One half of the cover for a vial tray's moving arm, 3,000 a year, wiped with detergent and ethanol. Measured from the turning axis with the arm out (x), the arm's middle plane (y) and its underside (z), it must cover boards and a metal frame that reaches y 14, a cable hood up to z 43 between x 10 and 125, and a lift motor 20.3 mm square at (197.5, 3.5) with its top at z 86, and stay open below for the mechanism. The arm slides in a channel 38.4 mm wide at its floor, which lies 1.5 mm below z 0. The other half meets it at y 0 with a groove 1.3 mm deep along roof and ends, and sends 2.9 mm tapping screws 9.9 mm past the seam at (x, z) = (-17.5, 23), (154, 34.5) and (182.5, 70); at the first two the frame has a 3.4 mm web between the halves.

A thin, closed form that is seen and wiped suits a PC-ABS moulding, with 2.5 mm walls and 2° of draft from the seam. The outside stands 17.5 mm from the middle plane. That leaves 15 mm inside for the frame and 1.7 mm of air on each side of the channel.

The roof follows what lies beneath, 47 mm high over the cable hood and 90.5 mm over the lift motor; at the rear it is 59.5 mm high. A tongue 1.2 mm thick and 1.1 mm high runs along roof and ends into the other half's groove, so the seam stays in line and no straight gap is left for drips. The open underside leans 3°, so that the mould can shut there without scraping.

Three bosses, 6.6 mm at the root, have 2.5 mm pilot holes that stop at the outer wall, so no screw shows on this side. Two are cut back 1.7 mm to clamp the frame's webs; the screws still enter them by about 8 mm, of which the last 2.3 mm is point, so about 6 mm of full thread bites, or two diameters.

CAD program (build123d, mm):

```python
"""Back shell."""

import math
from build123d import *

SHUT_OFF = 3
CORNER_R = 1
WALL = 2.5
ARM_Y, ARM_REAR, ARM_TIP, SHELL_DRAFT = 17.5, -24, 211.5, 2
HUMP_H, WAIST_H, TOWER_H = 59.5, 47, 90.5
ARM_TOP = [(ARM_TIP, TOWER_H), (175.5, TOWER_H), (165.5, WAIST_H), (36, WAIST_H), (31.5, HUMP_H), (ARM_REAR, HUMP_H)]
SHELL_SCREWS = [(-17.5, 23), (154, 34.5), (182.5, 70)]
CAST_DRAFT = 1.5
BUSHES_X = (-10, 42)
BEAM_TOP = 28
EYE_Y = 1.7
REAR_STOP = BUSHES_X[0]


def tan(degrees):
    return math.tan(math.radians(degrees))


def peg(d, height, draft=1):
    """A round post on z = 0 that narrows toward its free end; a negative height hangs down."""
    return Solid.make_cone(d / 2, d / 2 - abs(height) * tan(draft), abs(height), Plane(origin=(0, 0, 0), z_dir=(0, 0, height)))


def block(x0, x1, half_y, z, height, draft=1):
    """A drafted block on the x axis, rooted at z; a negative height hangs down."""
    with BuildPart() as p:
        with BuildSketch(Plane(origin=((x0 + x1) / 2, 0, z), x_dir=(1, 0, 0), z_dir=(0, 0, height))):
            Rectangle(x1 - x0, 2 * half_y)
        extrude(amount=abs(height), taper=draft)
    return p.part


def arm_outline(inset, bottom):
    with BuildSketch() as s:
        Polygon((ARM_REAR, bottom - inset), (ARM_TIP, bottom - inset), *ARM_TOP, align=None)
        if inset:
            offset(amount=-inset, kind=Kind.INTERSECTION)
        fillet(s.vertices().filter_by_position(Axis.Y, 1, WAIST_H + 1), 3 + inset)
        fillet(s.vertices().filter_by_position(Axis.Y, HUMP_H - 4, TOWER_H), max(3 - inset, 2))
    return s.sketch


def shell_body():
    with BuildPart() as p:
        with BuildSketch(Plane.XZ):
            add(arm_outline(0, 0))
        extrude(amount=ARM_Y, taper=SHELL_DRAFT)
        fillet(p.edges().group_by(Axis.Y)[0].filter_by_position(Axis.Z, 2, TOWER_H), 1.8)
        split(bisect_by=Plane.XY.rotated((-SHUT_OFF, 0, 0)))  # the mould shuts along the open underside
    return p.part


def shell_half():
    """The hollow half on the -y side with its three bosses, open below."""
    with BuildPart() as room:
        with BuildSketch(Plane.XZ):
            add(arm_outline(WALL, -5))
        extrude(amount=ARM_Y - WALL, taper=SHELL_DRAFT)
        fillet(room.edges().group_by(Axis.Y)[0].filter_by_position(Axis.Z, 2, TOWER_H), CORNER_R)
    with BuildPart() as p:
        add(shell_body())
        add(room.part, mode=Mode.SUBTRACT)
        with Locations(Plane.XZ.offset(ARM_Y - WALL)):
            with Locations(SHELL_SCREWS):
                add(peg(6.6, WALL - ARM_Y, 0.6))
            with Locations(SHELL_SCREWS[0]):
                add(block(-5.5, -1.5, 0.8, 0, WALL - ARM_Y + EYE_Y + 0.5, 0.6))
        add(frame_eyes(), mode=Mode.SUBTRACT)
    return p.part


def shell_lap(inset):
    """The band along roof and ends in which the two shells overlap."""
    with BuildSketch() as s:
        add(arm_outline(inset, -5))
        add(arm_outline(WALL, -8), mode=Mode.SUBTRACT)
        Polygon((ARM_REAR, -9), (ARM_TIP, -9), (ARM_TIP, 1), (ARM_REAR, 1), align=None, mode=Mode.SUBTRACT)
    return s.sketch


def frame_eyes():
    """The two upright webs that the shells' bosses clamp."""
    (x1, _), (x2, _) = SHELL_SCREWS[:2]
    return [block(x1 - 3.4, REAR_STOP - 2, EYE_Y, BEAM_TOP, -10, CAST_DRAFT), block(x2 - 5.5, x2 + 5.5, EYE_Y, BEAM_TOP, 11, CAST_DRAFT)]


with BuildPart() as p:
    add(shell_half().mirror(Plane.XZ))
    with BuildSketch(Plane.XZ):
        add(shell_lap(1.3))
    extrude(amount=1.1)
    with Locations(Plane.XZ), Locations(SHELL_SCREWS):
        add(peg(2.5, WALL - ARM_Y, 0.5), mode=Mode.SUBTRACT)

result = p.part
```
